In a toy tank, a crank under the deck raises the turret above it. A link joins the two through a slot in the deck.

1. The crank's pin is acetal, about 4.2 mm thick; the turret's pin is ABS, 5 mm. Both have chamfered tips. They are parallel, point opposite ways and must be 36.0 mm apart, centre to centre.
2. On the turret's pin, the link has 2.9 mm between a shoulder and a washer.
3. The slot is 17 mm long and 3.6 mm wide at the deck's underside, and narrows to 3.5 mm at its top.
4. The crank swings 84 degrees to and fro, in 0.4 s.
5. A slipping clutch limits the force to 14 N, push or pull.
6. Drips of water may reach it, and nobody will grease it again.

We need 100,000 a year.

Fourteen newtons is little, so wear and fit decide more than strength. PA6 slides dry on both pins and takes water without harm.

The link is a flat bar, 2.6 mm thick. That leaves 0.3 mm on the turret's pin and at least 0.9 mm in the deck's slot, so it can't bind if the turret sits slightly to one side. The bar is 4.4 mm wide.

The eyes are 8.3 and 8.6 mm across, with bores of 4.3 and 5.15 mm. Both run with about 0.1 to 0.15 mm of play. The weakest section is beside the larger bore: 3.45 × 2.6 = 9 mm², so 14 N gives 1.6 MPa. The walls are there for moulding and handling, not for the load.

Both bores are chamfered on the same face, which helps the link onto the turret's pin. The crank's pin enters from the other face, and its own chamfered tip guides it in. With a single thickness and two round holes, it falls from a simple two-plate mould.

CAD program (OpenSCAD, mm):

```openscad
// Lift link.

$fn = 96;
EPS = 0.01;

LEAD_IN = 0.3;

CRANK_AT = [76, 66];
LINK_TOP = [82, 97];  // the turret's pin
LINK_T = 2.6;
LINK_PIN_D = 5;
CRANK_PIN_D = 4.3;
LINK_RIMS = [4, 3.45];  // what each eye is larger than its bore
CRANK_R = 6.3;
CRANK_REST = 210;  // it swings to and fro, 40 degrees clear of both dead centres, so that the clutch can slip at every elevation
CRANK_PIN = beside(CRANK_AT, CRANK_R, CRANK_REST);
LINK_LENGTH = norm(LINK_TOP - CRANK_PIN);

// The point at that distance and angle from a centre.
function beside(centre, distance, angle) = centre + distance * [cos(angle), sin(angle)];

// A hole up from z = 0, with a countersunk mouth there.
module bore(d, length, lead) {
    r = d / 2;
    rotate_extrude()
        polygon([
            [0, -EPS], [r + lead, -EPS], [r + lead, 0],
            [r, lead], [r, length + EPS], [0, length + EPS]
        ]);
}

// each eye: its place along the link, its bore and its rim
eyes = [
    [0, CRANK_PIN_D, LINK_RIMS[0]],
    [LINK_LENGTH, LINK_PIN_D + 0.15, LINK_RIMS[1]]
];

module link() {
    difference() {
        linear_extrude(LINK_T) {
            for (eye = eyes)
                translate([eye[0], 0])
                    circle(d = eye[1] + eye[2]);
            translate([0, -2.2])
                square([LINK_LENGTH, 4.4]);
        }
        for (eye = eyes)
            translate([eye[0], 0, 0])
                bore(eye[1], LINK_T, LEAD_IN);
    }
}

link();
```
